When a coil tong lifts, the tail of each sliding arm presses upward against the beam's 80 mm top plate. Provide the surface that it presses and slides on.

- A bronze pad, 120 long and 60 wide, pushes up with as much as 340 kN at rest. It slides only when the tong is empty.
- Along the beam, the pad's centre travels from −200 to +650, measured from the middle.
- Across the beam, the pad is centred 75 from the middle plane.
- The plate has a milled lane from 40 to 175 across. Another pad uses that lane from 110 outward.
- The pad's face runs 12 below the lane's floor, and 0.5 of that is kept as play.
- The top of the plate is covered by other equipment.
- The surface wears and must be renewable from inside the beam.
- Two in each tong, 40 a year.

Pad travel settles the length: 850 plus the pad's own 120 is 970, and I make the strip 980, so 5 is left at each end. It is 60 wide, like the pad, and stays 5 clear of the neighbouring pad and of the lane's edge.

The top plate can't be reached from above, so the screws must come from below, through the sliding face. Seven countersunk M8 screws at a pitch of 150 hold the strip, with their heads 1 below the surface so that the bronze passes over them. The load only presses the strip against the plate, so the screws carry little more than its weight and friction.

With grooves and screw heads taken off, the pad presses with about 60 N/mm². Wear plate of 450 HB, cut and ground to 11.5, takes that and outlasts the bronze.

The part in build123d (millimetres):

```python
"""Pad track, drawn upside down: z = 0 lies against the top plate, and z points down to the sliding face.

The origin is the strip's middle, which lies 225 along the beam from its middle and 75 across from its middle plane.
"""

from dataclasses import dataclass, replace
from functools import cache
from build123d import *

OPENING_MIN, OPENING_MAX = 600, 2300  # between the toes; for coils from 1,000 to 2,250 wide, which lie 140 or more on each tread
LEG_X = 1300  # inner face from the slew axis
LEG_W = 330
REACH = 260
ARM_THICK = 60
TONGUE_L = 820
TONGUE_T = 60
TONGUE_Y = LEG_W / 2 - ARM_THICK - TONGUE_T
PAD_L = 120
BEAM_H = 450
BEAM_Z = 1620
BEAM_TOP = BEAM_Z + BEAM_H
TOP_T = 80
CEILING = BEAM_TOP - TOP_T
LANE_DEPTH = 2
TRACK_T = 11.5
PAD_TRACK_L, PAD_TRACK_SCREW_PITCH = 980, 150
PITCH = {3: 0.5, 4: 0.7, 5: 0.8, 6: 1, 8: 1.25, 10: 1.5, 12: 1.75, 16: 2, 20: 2.5}  # ISO 261 coarse
CLEARANCE = {3: 3.4, 4: 4.5, 5: 5.5, 6: 6.6, 8: 9, 10: 11, 12: 13.5, 16: 17.5, 20: 22}  # ISO 273 medium
CAP_HEAD = {3: 5.5, 4: 7, 5: 8.5, 6: 10, 8: 13, 10: 16, 12: 18, 16: 24, 20: 30}
CAP_KEY = {3: 2.5, 4: 3, 5: 4, 6: 5, 8: 6, 10: 8, 12: 10, 16: 14, 20: 17}
SUNK_KEY = {3: 2, 4: 2.5, 5: 3, 6: 4, 8: 5, 10: 6, 12: 8}
CAP, SUNK = "ISO4762", "ISO10642"
UP = (0, 0, 1)
DOWN = (0, 0, -1)
UNDER = (Align.CENTER, Align.CENTER, Align.MAX)
HALF_TURN = Rot(0, 0, 180)


def at(x, y, z, out=UP):
    """A place whose z points along out. On an upright face its y points up."""
    across = (1, 0, 0) if out[2] else (-out[1], out[0], 0)
    return Plane((x, y, z), across, out).location


@dataclass(frozen=True)
class Holes:
    """Like holes. Each place stands on a mouth, with its z pointing out of the metal."""

    places: list
    d: float
    depth: float
    pitch: float = 0
    thread: float = 0
    sink: float = 0
    reamed: bool = False


@dataclass(frozen=True)
class Screws:
    """Like screws, which clamp a thickness of grip. Each place stands on the face that takes the head."""

    kind: str
    d: int
    length: int
    grip: float
    places: list
    below: float = 0

    def clear(self, which=slice(None), start=0, depth=None):
        sink = 2.24 * self.d + 2 * self.below if self.kind == SUNK and not start else 0
        places = [p * Pos(0, 0, -start) for p in self.places[which]]
        return Holes(places, CLEARANCE[self.d], depth or self.grip - start, sink=sink)

    def tapped(self, which=slice(None), through=None):
        pitch = PITCH[self.d]
        thread = through or round(self.length + self.below - self.grip + 2 * pitch)
        places = [p * Pos(0, 0, -self.grip) for p in self.places[which]]
        return Holes(places, self.d, through or thread + round(3 * pitch), pitch, thread)

    def copies(self, *links):
        screw = make_screw(self.kind, self.d, self.length)
        return [link * p * Pos(0, 0, -self.below) * screw for link in links or [Pos()] for p in self.places]

    @property
    def bought(self):
        return {"bought": f"{self.kind} M{self.d}x{self.length}"}


def on(place, *patterns):
    """Hole patterns in the coordinates of the piece that lies at place."""
    return [replace(h, places=[place.inverse() * p for p in h.places]) for h in patterns]


def drill(patterns):
    """Cuts hole patterns into the part that is being built."""
    for h in patterns:
        with Locations(*h.places):
            Cylinder((h.d - h.pitch) / 2, h.depth, align=UNDER, mode=Mode.SUBTRACT)
            if h.thread:
                Cylinder(h.d / 2, h.thread, align=UNDER, mode=Mode.SUBTRACT)
            if h.sink:
                Cone(h.d / 2, h.sink / 2, (h.sink - h.d) / 2, align=UNDER, mode=Mode.SUBTRACT)


def section(points):
    """Half the section of a turned piece, from (diameter, z) points. A third number rounds that corner."""
    with BuildSketch(Plane.XZ) as half:
        Polygon(*[(d / 2, z) for d, z, *_ in points], align=None)
        for d, z, radius in (point for point in points if len(point) == 3):
            fillet(half.vertices().sort_by_distance((d / 2, z))[0], radius)
    return half.sketch


BOTH_WAYS = (Pos(), HALF_TURN)
SHUT, OPEN = (opening / 2 + REACH - LEG_X for opening in (OPENING_MIN, OPENING_MAX))
TONGUE_PAD_X = PAD_L / 2 - TONGUE_L
BAR_Y = TONGUE_Y + TONGUE_T / 2
MID_STROKE_X = LEG_X + (SHUT + OPEN) / 2
PAD_TRACKS_AT = [turn * at(MID_STROKE_X + TONGUE_PAD_X, BAR_Y, CEILING + LANE_DEPTH, DOWN) for turn in BOTH_WAYS]
PAD_TRACK_SCREWS = Screws(SUNK, 8, 25, TRACK_T, [p * Pos(k * PAD_TRACK_SCREW_PITCH, 0, TRACK_T) for p in PAD_TRACKS_AT for k in range(-3, 4)], below=1)
PAD_TRACK_HOLES = on(PAD_TRACKS_AT[0], PAD_TRACK_SCREWS.clear(slice(7)))


@cache
def make_screw(kind, d, length):
    tip = min(0.6, d / 10)
    if kind == CAP:
        top, key, head = d, CAP_KEY[d], [(d, 0), (CAP_HEAD[d], 0), (CAP_HEAD[d], 0.9 * d), (CAP_HEAD[d] - 0.2 * d, d), (0, d)]
    else:
        top, key, head = 0, SUNK_KEY[d], [(d, -0.62 * d), (2.24 * d, 0), (0, 0)]
    with BuildPart() as screw:
        revolve(section([(0, -length), (d - 2 * tip, -length), (d, tip - length), *head]))
        with BuildSketch(Plane.XY.offset(top)):
            RegularPolygon(key / 2, 6, major_radius=False)
        extrude(amount=-0.45 * d, mode=Mode.SUBTRACT)
    return screw.part


with BuildPart() as track:
    with BuildSketch():
        Rectangle(PAD_TRACK_L, TONGUE_T)
    extrude(amount=TRACK_T)
    drill(PAD_TRACK_HOLES)

result = track.part
```
